- One of two wear plates between which a steel tongue slides, so that both levers of a pair of forging tongs close alike.
- Datum: the point midway between the two bolt holes on the fixed steel block's inner face, on which the plate is mounted.
- The tongue is 80 high. Its flank runs 12.5 from the datum face, and 0.5 of play is wanted.
- With the tongs shut, the tongue's flank ends 12.6 ahead of the datum; it slides 70 farther forward as they open.
- The block is 25 thick, with two 11 mm holes 16 ahead of and behind the datum, for M10 x 35 bolts from outside.
- Load: about 90 kN, changing sides every half turn when a billet is held.
- Hot, with scale; greased by hand; replaceable.
- 12 a year.

Steel on steel would seize here, so the plate is phosphor bronze and the cheaper piece to renew. Its thickness of 12 leaves the 0.5 of play, and it can be dressed where the welded block stands too close.

The height of 80 equals the tongue's. A length of 60 reaches 30 behind the datum, so even with the tongs shut the tongue covers 42.6 of it: 90 kN / (42.6 x 80) = 26 MPa, which greased bronze bears at this slow sliding.

Both M10 holes are tapped through the plate. The bolts enter from outside and reach 10 deep, so they end 2 short of the sliding face and no screw head interrupts it. The plate is sawn from flat bar and tapped in a jig.

The part in CadQuery (millimetres):

```python
"""Guide plate. Dressed to suit the welded block that it is mounted on."""

import cadquery as cq

LEVER_TAIL_T = 80
GUIDE_PLATE_L = 60
GUIDE_PLATE_T = 12
GUIDE_PITCH = 32

GUIDE_HOLES = [(-GUIDE_PITCH / 2, 0), (GUIDE_PITCH / 2, 0)]

plate = (
    cq.Workplane("XY")
    .rect(GUIDE_PLATE_L, LEVER_TAIL_T)
    .extrude(GUIDE_PLATE_T)
    .faces(">Z")
    .workplane(origin=(0, 0, GUIDE_PLATE_T))
    .pushPoints(GUIDE_HOLES)
    .hole(10)
)

result = plate
```
